Background: a depth camera sits in a drone's nose with its circuit board facing backward, bare. It needs a back that protects the board and holds it on its mounts.

Requirements, from the lens axis on the board's rear face, seen from behind:
- The board is 14.6 mm wide and reaches from 5.5 mm above the axis to 21.2 mm below. Its corners are rounded by 2.5 mm.
- Two mounting holes lie 8 mm below the axis, 5.2 mm to each side. Screws of 1.7 x 8 mm pass through them into bosses in front.
- A cable plug, 10.6 x 3 mm, sits on the board 17 mm below the axis. It is plugged in after this part is on. Its socket stands 0.9 mm high; the rest of the board's rear face is flat.
- Room sideways: 9.2 mm to another camera's board on the left, 8.3 mm to a wall on the right.
- At the top on the wall's side, the nose's outline slopes from 7.3 mm out and 4.5 mm up to 1.2 mm out and 11 mm up. This part stays behind it.
- Vibration to 250 Hz; the camera weighs under 3 g.
- 500 a year.

Two screws must clamp the board without the cover touching its components, so two round pads, 4 mm across, stand 0.5 mm proud and press only round the holes. The rest is a plate 1.6 mm thick.

It is 15.4 mm wide, 0.4 mm more than the board on each side, and leaves 0.6 mm to the wall and 1.5 mm to the next camera. It runs past the board's top and bottom edges. Its top corner on the wall's side is cut off to stay behind the nose's outline. That leaves 0.15 mm of the board's rounded corner uncovered, less than the 0.5 mm gap that is open all round anyway. A window of 11.6 x 5 mm clears the socket, which is taller than the pads, and lets the plug in and out with the cover fitted.

The load is only the screws' grip and a few grams of camera, which PA12 carries easily, and it cannot short the board's contacts as metal could. It is powder-printed lying on its back. All outer edges are rounded by 0.4 mm.

The part in CadQuery (millimetres):

```python
"""Depth cover.

The nose points to -y, z is up, and +x is to the left seen from behind.
The lens axis lies at x = -10.3, z = 14; y = 0 is the plate's face towards the board, 0.5 mm behind it.
TOF_Y and COVER_Y are the depths of the board's front and of that face behind the nose's face."""

import cadquery as cq

THIN_T = 1
COAX = (10, 2.4, 0.9)
TOF_X = -10.3
TOF_SCREWS, TOF_Y, COVER_Y, COVER_T = [(TOF_X - 5.2, 6), (TOF_X + 5.2, 6)], 6.5, 8, 1.6

corners = [(TOF_X - 7.7, -8, 2), (TOF_X + 7.7, -8, 2), (TOF_X + 7.7, 23.5, 1), (TOF_X - 3, 23.5, 5), (TOF_X - 7.7, 17, 5)]
cover = cq.Workplane("XZ").polyline([c[:2] for c in corners]).close().extrude(-COVER_T)
for x, z, radius in corners:
    cover = cover.edges("|Y").edges(cq.selectors.NearestToPointSelector((x, COVER_T / 2, z))).fillet(radius)
cover = cover.faces("|Y").edges().fillet(0.4)

# pads that press the module's board
pads = cq.Workplane("XZ").pushPoints(TOF_SCREWS).circle(2).extrude(COVER_Y - TOF_Y - THIN_T)
holes = cq.Workplane("XZ").pushPoints(TOF_SCREWS).circle(1).extrude(5, both=True)

# window for the coax plug
window = cq.Workplane().box(COAX[0] + 1.6, 10, 5).edges("|Y").fillet(1).translate((TOF_X, 0, -3))

result = cover.union(pads).cut(holes).cut(window)
```
